- Upper half of the housing in which a drone's camera head tilts 90°. A lower half closes it at the axle plane.
- Datum: tilt axis, centre, nose toward −y.
- Head: 24 wide, sweeps 10.7 radius in front and below, 10.2 above and behind; 3.4 trunnions reach x ±16.
- Sector gear on the right trunnion, idler axle (2 diameter) at y 8.25, gear motor (6 x 21, front at x 12.6) at y 14.5. Gears lie at x 14 to 16.
- This half stops the sector at full tilt, against 25 mN·m.
- Chin plate above, at z 12.5: bosses of 3.3 at (±10.6, 19.7) reach down to z 0; 1.8 pegs at (±8, 3), 1 long.
- Lower half: takes 1.2 mm screws at (±15.2, −4.7).
- A flex with a 13 mm plug, the head lamp's two-wire lead with its plug, and a motor lead leave upward.
- Yearly need: 200,000.

Splitting the housing through all three axles lets head, idler and motor be laid in from below, and each bearing becomes a half round that a mould draws without slides. The material is ABS.

The bay is 25.2 wide and 10.4 deep behind the axis, with a roof at 11.3, so the head swings clear. Trunnions and idler get 0.1 of play. Two saddles and an end wall place the motor, and glue holds it.

Each cheek is hollow, with a 2.4 mm slot, which on the right takes the 2 mm gears. The slot's front wall, 1.97 ahead of the axis, meets the sector's edge at full tilt, so the stop needs no extra part. A shallow recess beside the sector and another beside the pinion let their gate marks turn freely.

The roof has holes for the chin plate's bosses and pegs, a 13.4 mm slot for the flex and the lamp's lead, and a separate hole for the motor lead. The cheek screws sit in wells from above.

The holes for the chin plate's bosses run on down to z 0, as shallow grooves in the inside of the rear wall. If they ended at z 10.5, just below the roof, the bosses would foul the wall: there they reach y 21.32, but the wall's draft has brought it in to 21.25, so they would overlap by 0.07. The holes are 3.5 wide at the top and widen to 3.74 at z 0, so that the mould draws them; that clears the bosses by 0.1 and leaves 1.0 of wall behind them.

The model, in build123d:

```python
"""Cradle."""

from math import acos, cos, radians, tan
from build123d import *

WALL = 1.1
THICK = 1.2
DRAFT = 0.8
GATE_ROOM = 0.4
SMALL_CLEAR = 1.4
SMALL_HEAD = 2.5
BOSS_D = 3.3
FRONT_HINGE = (22.6, -27.6, 25.7)
TILT_AXIS = (0, -63, 12.1)
FRONT_Z = FRONT_HINGE[2]
CHIN_Z = FRONT_Z - WALL
TRUNNION_D = 3.4
CHEEK_IN, CHEEK_OUT, CHEEK_R, DISC_OUT, DISC_R = 12.6, 17.8, 7, 19.2, 5.7
CRADLE_BAY = 10.4
CRADLE_REAR = 22.6
CRADLE_TOP = CHIN_Z - TILT_AXIS[2]
CHEEK_SCREW = (15.2, -4.7)
CHEEK_SEAT = 2.4
CRADLE_SCREW = (10.6, 19.7)
GEAR_X, GEAR_WIDTH, GEAR_PLAY, SECTOR_HUB_D, SECTOR_STOP = 14, 2, 0.2, 5, 1.97
TILT_MODULE, SECTOR_TEETH, IDLER_TEETH, TILT_PINION_TEETH = 0.5, 20, 13, 12
IDLER_Y = TILT_MODULE * (SECTOR_TEETH + IDLER_TEETH) / 2
TILT_MOTOR_Y = IDLER_Y + TILT_MODULE * (IDLER_TEETH + TILT_PINION_TEETH) / 2
TILT_MOTOR_D = 6
TILT_MOTOR_LENGTH = 21
AXLE_D = 2
TILT_PLAY = 0.1
FLEX_Y, FLEX_SLOT, TILT_LEAD, LEAD_HOLE = 6.5, 13.4, (-11, 14), (2.8, 4.2)  # the flex's 24 fingers and the leads' plugs pass


def outline(corners, z=0.0, inset=0.0, curve=(0, 0)):
    """A closed wire at height z through corners (x, y) or (x, y, radius), moved in by inset. The corners from curve[0] to curve[1] lie on one spline."""
    points = [Vector(c[0], c[1], z) for c in corners]
    ways = [(b - a).normalized() for a, b in zip(points, points[1:] + points[:1])]
    hand = 1 if sum(a.cross(b).Z for a, b in zip(points, points[1:] + points[:1])) > 0 else -1
    edges, ends = [], []
    for k, corner in enumerate(corners):
        into, out = ways[k - 1], ways[k]
        point = points[k] + Vector(0, 0, hand).cross(into + out) * (inset / (1 + into.dot(out)))
        if len(corner) < 3:
            ends.append((point, None, point))
            continue
        radius = max(corner[2] - inset * (1 if into.cross(out).Z * hand > 0 else -1), 0.2)
        half_turn = acos(into.dot(out)) / 2
        middle = point + (out - into).normalized() * radius * (1 / cos(half_turn) - 1)
        ends.append((point - into * radius * tan(half_turn), middle, point + out * radius * tan(half_turn)))
    for k, (start, middle, end) in enumerate(ends):
        if middle is not None:
            edges.append(Edge.make_three_point_arc(start, middle, end))
        if not curve[0] <= k < curve[1]:
            edges.append(Edge.make_line(end, ends[(k + 1) % len(ends)][0]))
        elif k == curve[0]:
            through = [e[0] for e in ends[k:curve[1] + 1]]
            leads = [ways[k - 1] * (through[1] - through[0]).length, ways[curve[1]] * (through[-1] - through[-2]).length]
            edges.append(Edge.make_spline(through, leads, parameters=list(range(len(through))), scale=False))
    return Wire(edges)


def prism(corners, z0, z1, draft=0.0, inset=0.0, curve=(0, 0)):
    """The outline at z0, drawn to z1 and narrowing by draft."""
    base = outline(corners, z0, inset, curve)
    if not draft:
        return Solid.extrude(Face(base), (0, 0, z1 - z0))
    return Solid.make_loft([base, outline(corners, z1, inset + abs(z1 - z0) * tan(radians(draft)), curve)], ruled=True)


def block(x0, x1, y0, y1, z0, z1, draft=0.0, radius=0.0):
    return prism([(x, y, radius) if radius else (x, y) for x, y in ((x0, y0), (x1, y0), (x1, y1), (x0, y1))], z0, z1, draft)


def peg(at, d, z0, z1, draft=0.0):
    """A boss, or the pin of a hole: d across at z0, narrowing toward z1."""
    base, height = Plane((at[0], at[1], z0), z_dir=(0, 0, z1 - z0)), abs(z1 - z0)
    return Solid.make_cone(d / 2, d / 2 - height * tan(radians(draft)), height, base) if draft else Solid.make_cylinder(d / 2, height, base)


def axle(y, z, d, x0, x1):
    return Plane.YZ * peg((y, z), d, x0, x1)


def pair(*shapes):
    """The shapes, and their mirror images on the left."""
    return [*shapes, *(shape.mirror(Plane.YZ) for shape in shapes)]


def lead_hole(y, z0, z1):
    """The way of the tilt motor's lead and its plug; y is that of the tilt axis."""
    (x, dy), (wide, long) = TILT_LEAD, LEAD_HOLE
    return block(x - wide / 2, x + wide / 2, y + dy - long / 2, y + dy + long / 2, z0, z1, radius=0.6)


def cradle_half(way, height):
    """The upper (1) or lower (-1) half: two cheeks, their hollow rails and the motor's box."""
    gear_in, gear_out, motor_end = GEAR_X - GEAR_PLAY, GEAR_X + GEAR_WIDTH + GEAR_PLAY, CHEEK_IN - TILT_MOTOR_LENGTH
    z = lambda h: way * h
    with BuildPart() as half:
        add(axle(0, 0, 2 * CHEEK_R, -20, 20))
        add(block(-20, 20, -1.2, CRADLE_REAR, 0, z(height), DRAFT))
        add(block(-CHEEK_OUT, CHEEK_OUT, -10, CRADLE_REAR + 1, 0, z(20), DRAFT), mode=Mode.INTERSECT)
        add(axle(0, 0, 2 * DISC_R, -25, 25) & block(-DISC_OUT, DISC_OUT, -10, 10, 0, z(10), DRAFT))
        add(cradle_bay(way, height), mode=Mode.SUBTRACT)
        add(block(-CHEEK_IN, CHEEK_IN, CRADLE_BAY + THICK, CRADLE_REAR - THICK, 0, z(height - THICK), DRAFT), mode=Mode.SUBTRACT)
        # Gear pockets, whose front wall stops the sector at both ends of the tilt
        add(pair(block(gear_in, gear_out, 0, CRADLE_REAR - THICK - 0.1, 0, z(height - THICK), 0.55),
                 axle(0, 0, 2 * (CHEEK_R - THICK), 0, 20) & block(gear_in + 0.03, gear_out - 0.03, -SECTOR_STOP, 8, 0, z(9), 0.55),
                 axle(0, 0, SECTOR_HUB_D + 0.4, gear_in + 0.08, gear_out - 0.08)), mode=Mode.SUBTRACT)
        # Recesses in which the gates of sector and pinion turn
        add([axle(y, 0, SECTOR_HUB_D + 0.2, GEAR_X, gear_out + GATE_ROOM) for y in (0, TILT_MOTOR_Y)], mode=Mode.SUBTRACT)
        # Saddles of the gear motor, and half bearings
        add([block(x - THICK / 2, x + THICK / 2, CRADLE_BAY + 0.5, TILT_MOTOR_Y + 3.6, 0, z(height - 0.5), -0.55) for x in (motor_end + 2, 7)])
        add(block(motor_end - THICK, motor_end, CRADLE_BAY + 0.5, TILT_MOTOR_Y + 2, z(1.8), z(height - 0.5), -0.55))
        add([axle(TILT_MOTOR_Y, 0, TILT_MOTOR_D, motor_end, CHEEK_IN), axle(TILT_MOTOR_Y, 0, AXLE_D + 0.4, CHEEK_IN - 1, GEAR_X),
             axle(IDLER_Y, 0, AXLE_D + TILT_PLAY, CHEEK_IN - 1, gear_out + 0.8), axle(0, 0, TRUNNION_D + TILT_PLAY, -GEAR_X, GEAR_X),
             axle(0, 0, TRUNNION_D + TILT_PLAY, -GEAR_X, -gear_out)], mode=Mode.SUBTRACT)
    return half.part


def cradle_bay(way, height):
    """The room in which the head swings; the upper half has a roof over it."""
    return block(-CHEEK_IN, CHEEK_IN, -12, CRADLE_BAY, 0, way * (height - THICK if way > 0 else 12), 0.55)


def cheek_wells(wider=0.0):
    return pair(peg(CHEEK_SCREW, SMALL_HEAD + wider, CHEEK_SEAT - wider / 2, CRADLE_TOP, -0.6))


with BuildPart() as cradle:
    add(cradle_half(1, CRADLE_TOP))
    # The holes for the chin plate's bosses run down the rear wall, whose draft would foul them
    add([*cheek_wells(), *pair(peg(CHEEK_SCREW, SMALL_CLEAR, 0, 3), peg(CRADLE_SCREW, BOSS_D + 0.2, CRADLE_TOP, 0, -0.55), peg((8, 3), 2, CRADLE_TOP - 2, CRADLE_TOP))], mode=Mode.SUBTRACT)
    add(block(-FLEX_SLOT / 2, FLEX_SLOT / 2, FLEX_Y - 1.5, FLEX_Y + 3, CRADLE_TOP - 2, CRADLE_TOP, radius=1), mode=Mode.SUBTRACT)
    add(lead_hole(0, 0, CRADLE_TOP), mode=Mode.SUBTRACT)

result = cradle.part
```
